Job: cover a robot's tilted screen while it drives, let the screen's light show through, and swing back into the head. One per robot, 2,000 a year.

Datum: middle of the pivot axis. x runs along the axis, n along the screen's normal, 34.6° above the horizontal, and v up the screen (mm).
- Pivots: 8 mm flanged bushes (flange 1) on both sides; the frame's cheeks end at x ±142.4 and, above the pivot, stay within 23 of it.
- Gear sector on the +x side: inner face at x 146, bore 14.1, two 2.9 screws at v ±8, n 27, put in from inside the visor.
- Screen surround: disc of radius 139, face at n 80.5.
- Head shell: free inside a ball of radius 166.5 about the datum, and low in front inside an upright cylinder of radius 142.5, whose axis is 32 ahead. In front of n 84 it is open, down to 19 below the pivot.
- Shut, it rests on a stop 16 below the pivot and 170 ahead.
- Swing 85°; drive 1 N m, peak 3 N m. Wiped with disinfectant.

Only a surface centred on the pivot can swing 85° and keep the same gap to the head. So the visor is part of a ball of radius 165, which leaves 1.5 mm all the way, and its inside clears the screen's surround by about 2 mm.

It is injection-moulded in polycarbonate, which is clear and tough enough for knocks. Some disinfectants, above all those with amines or quaternary ammonium, can crack it where it is under stress, as round its bushes and screws. The wards' own must be tried on fitted visors before the robot ships, and its manual must name those that pass. At 2.5 mm wall it weighs about 0.25 kg. With its centre some 0.12 m out, it asks 0.3 N m of the 1 N m drive.

Two flat ears at x ±146 hold the bushes. They widen from a radius of 16 toward the face, where they join the ball. A spigot of 14 mm on the +x ear centres the gear sector, so the two screws needn't; at peak torque each of them takes 3 / (2 × 0.028) = 54 N.

A 2 mm brim at the foot covers the gap in front and lands on the stop, which leaves a slit of 3 mm between brim and shell. The brim's edge swings 174 mm from the pivot, outside the ball, but there it never comes behind n 97 and so passes in front of the shell. The upper rim is cut flat for the gate, and a slide forms each ear.

The part in OpenSCAD (millimetres):

```openscad
// Visor, in the face's frame: the origin is the middle of the pivot axis, y is the brief's v and z its n. Heights such as VISOR_Z count from the floor.

$fn = 96;
BIG_FN = 240;
eps = 0.01;

HEIGHT = 1000;
COVER = 2.5;
CORNER_R = COVER / 2;
OUTSIDE = 300;
CLEAR_MEDIUM = 3.2;
BUSH_D = 8;
// on the visor's ear: it centres the sector
SPIGOT_D = 14;
SPIGOT_BORE = 11;
SPIGOT_LONG = 2;
VISOR_X = -16;
VISOR_Z = 816;
VISOR_R = 165;
VISOR_RIM = 144;
FACE_TILT = 34.6;
SHELF_Z = 797;
BRIM_X = -48;
BRIM_R = 141;
BRIM_T = 2;
NUB_HIGH = 3;
VISOR_FOOT = SHELF_Z + NUB_HIGH;
EAR_OUT = 146;
EAR_HALF = 16;
SECTOR_SCREWS = [[-8, 27], [8, 27]];
BEZEL_N = 78;

function polar(r, degrees) = [r * cos(degrees), r * sin(degrees)];

// From the floor's frame to the face's.
module in_face() {
    rotate([FACE_TILT - 90, 0, 0])
        rotate([0, 0, 90])
            translate([-VISOR_X, 0, -VISOR_Z])
                children();
}

// About the visor's centre, in the face's frame, with its poles on the visor's axis.
module ball(r) {
    rotate([0, 90, 0])
        sphere(r, $fn = BIG_FN);
}

// All above the height z, in the face's frame.
module above(z) {
    in_face()
        translate([-OUTSIDE, -OUTSIDE, z])
            cube([2 * OUTSIDE, 2 * OUTSIDE, HEIGHT + 99 - z]);
}

// The ball with a flat at each pole. Inside, the flats lean in for draft.
module visor_form(off) {
    lean = off == 0 ? 0 : tan(0.6);
    plan = [for (c = [[-1, -200], [1, -200], [1, 200], [-1, 200]])
        [c[0] * (EAR_OUT + off - lean * (c[1] - 8)), c[1]]];
    intersection() {
        ball(VISOR_R + off);
        rotate([90, 0, 0])
            linear_extrude(2 * OUTSIDE, center = true)
                polygon(plan);
    }
}

// A crescent at the ball's foot, which runs into the ball with a radius.
module visor_brim() {
    top = VISOR_FOOT + BRIM_T - VISOR_Z;
    bottom = top - BRIM_T - eps;
    centre = [sqrt(pow(VISOR_R + CORNER_R, 2) - pow(top + CORNER_R, 2)), top + CORNER_R];
    touch = centre * VISOR_R / norm(centre);
    touch_angle = atan2(-centre[1], -centre[0]);
    steps = 16;
    cove = [for (i = [0:steps])
        centre + polar(CORNER_R, 270 + (touch_angle - 270) * i / steps)];
    intersection() {
        translate([VISOR_X, 0, VISOR_Z])
            rotate_extrude($fn = BIG_FN)
                polygon(concat(cove, [
                    [0, touch[1]],
                    [0, bottom],
                    [OUTSIDE, bottom],
                    [OUTSIDE, top]
                ]));
        translate([BRIM_X, 0, VISOR_FOOT - eps])
            cylinder(r = BRIM_R, h = 3 * BRIM_T, $fn = BIG_FN);
    }
}

module visor_outline() {
    difference() {
        union() {
            circle(EAR_HALF);
            polygon([
                polar(EAR_HALF, -6),
                [EAR_HALF + 6, BEZEL_N],
                [-EAR_HALF - 6, BEZEL_N],
                polar(EAR_HALF, 186)
            ]);
            translate([-VISOR_RIM, BEZEL_N])
                square([2 * VISOR_RIM, 120]);
        }
        circle(d = BUSH_D);
        for (p = SECTOR_SCREWS)
            translate(p)
                circle(d = CLEAR_MEDIUM);
    }
}

module spigot() {
    translate([EAR_OUT - eps, 0, 0])
        rotate([90, 0, 90])
            linear_extrude(SPIGOT_LONG + eps)
                difference() {
                    circle(d = SPIGOT_D);
                    circle(d = SPIGOT_BORE);
                }
}

module visor() {
    intersection() {
        difference() {
            union() {
                intersection() {
                    rotate([90, 0, 90])
                        linear_extrude(2 * OUTSIDE, center = true)
                            visor_outline();
                    visor_form(0);
                }
                in_face() visor_brim();
            }
            visor_form(-COVER);
        }
        above(VISOR_FOOT);
    }
    spigot();
}

visor();
```
